Once unscrewed, a dispenser's spout cap must stay attached and hang clear of the jet. Please design the link that holds it. Dimensions run from the hinge line, outward toward the nozzle.

- Hinge: a Ø15 upright knuckle, its axis 3.5 mm out, reaching from 3 mm below the line to 7.7 mm above. A 2.1 mm throat in its top leads to a cross trough 2.7 mm high, where a pin can turn and slide 3.5 mm outward. An 8 mm wide arm holds the knuckle from the pump side.
- Cap: axis 74 mm out. Its groove is Ø10.3 and lies 1.8 to 4.1 mm below the line. The cap is Ø11.7 under the groove and Ø13 over it, and turns 3.5 times.
- Housing walls: 20 mm apart at the knuckle.

The link swings down 85°. It bears the cap's weight and light tugs, reagent drips, and autoclaving at 121 °C. Yearly need: 20,000.

One PP moulding can be loop, strap and hinge, because PP is tough enough to snap onto both neighbours and to flex in use.

The loop is 11.2 mm inside. It stretches over the cap's 11.7 mm shoulder, 0.5/11.2 = 4.5 %, then has 0.45 mm a side round the groove's floor, so the cap turns freely. At 1.2 mm thick in a 2.3 mm groove it can also tilt.

The strap is about 55 mm long and tapers from 1.6 to 1.2 mm, thin enough to give when the cap is tugged. A cone thickens its root, where it bends most.

At the hinge a U-shaped yoke passes round the knuckle with 0.55 mm to spare. It is open toward the pump, where the knuckle's arm comes in. A Ø2.4 axle joins its ends and snaps through the 2.1 mm throat. Bosses on the axle leave 0.2 mm beside the knuckle at its widest and keep the strap central.

The model, in CadQuery:

```python
"""Tether. It is hinged by its yoke, so the open cap falls back under the spout's root and hangs there.

The origin is on the pump's axis, not on the hinge line, which runs along x at y = -57.5, z = 32.3. Outward is -y, and z is up.
"""

import cadquery as cq

PLAY = 0.2  # a side, between mouldings
BOSS_Z = 29.3
TIP_Y = -131.5
KNUCKLE_Y = -61
KNUCKLE_D = 15
HINGE_Y = -57.5
HINGE_Z = 32.3
AXLE_D = 2.4
LOOP_Z, LOOP_D, LOOP_T, STRAP_D = 29.8, 11.2, 1.2, 1.6
YOKE_R, YOKE_T, YOKE_TOP, YOKE_NOTCH, YOKE_DIP = 9.3, 1.25, 38, 9.5, 34.2
YOKE_Y = KNUCKLE_Y - YOKE_R
STRAP = (cq.Vector(0, TIP_Y + LOOP_D / 2 + 0.7, LOOP_Z), cq.Vector(0, YOKE_Y + YOKE_T / 2, HINGE_Z))


def yoke(height):
    """The U round the knuckle, drafted upwards from the hinge's height."""
    inner, arm = YOKE_R - YOKE_T, HINGE_Y - KNUCKLE_Y
    return (
        cq.Workplane("XY", origin=(0, KNUCKLE_Y, HINGE_Z))
        .moveTo(-YOKE_R, arm)
        .lineTo(-YOKE_R, 0)
        .threePointArc((0, -YOKE_R), (YOKE_R, 0))
        .lineTo(YOKE_R, arm)
        .lineTo(inner, arm)
        .lineTo(inner, 0)
        .threePointArc((0, -inner), (-inner, 0))
        .lineTo(-inner, arm)
        .close()
        .extrude(height, taper=1.5)
    )


def rod(d, start, end):
    """A rod on the hinge's axis, between two x."""
    return cq.Workplane("YZ", origin=(min(start, end), HINGE_Y, HINGE_Z)).circle(d / 2).extrude(abs(end - start))


edge, boss, along = LOOP_D / 2 + 1.4, AXLE_D / 2 + 1, STRAP[0] - STRAP[1]

# its cheeks narrow to the axle
cheeks = (
    cq.Workplane("YZ")
    .polyline([
        (YOKE_Y - 1, BOSS_Z),
        (KNUCKLE_Y, BOSS_Z),
        (HINGE_Y, HINGE_Z - boss + 0.3),
        (HINGE_Y, HINGE_Z + boss - 0.3),
        (KNUCKLE_Y - 3, YOKE_TOP),
        (YOKE_Y - 1, YOKE_TOP),
    ])
    .close()
    .extrude(YOKE_R + 1, both=True)
)
notch = (
    cq.Workplane("XZ", origin=(0, KNUCKLE_Y, YOKE_DIP + YOKE_NOTCH))
    .circle(YOKE_NOTCH)
    .extrude(2 * YOKE_R)
)
loop = (
    cq.Workplane("XY", origin=(0, TIP_Y, LOOP_Z - LOOP_T / 2))
    .circle(edge)
    .circle(LOOP_D / 2)
    .extrude(LOOP_T)
    .edges(cq.selectors.RadiusNthSelector(-1))
    .fillet(0.5)
)

tether = (
    yoke(YOKE_TOP - HINGE_Z)
    .union(yoke(HINGE_Z - BOSS_Z).mirror("XY", (0, 0, HINGE_Z)))
    .intersect(cheeks)
    .union(cq.Workplane(obj=cq.Solid.makeCone(STRAP_D / 2, 0.58, along.Length, STRAP[1], along)))
    .union(cq.Workplane(obj=cq.Solid.makeCone(1.6, 0.7, 6, STRAP[1], along)))
    .cut(notch)
    .union(rod(AXLE_D, -YOKE_R, YOKE_R))
)
for side in (1, -1):
    tether = tether.union(rod(2 * boss, side * (KNUCKLE_D / 2 + PLAY), side * (YOKE_R + PLAY)))

result = tether.union(loop)
```
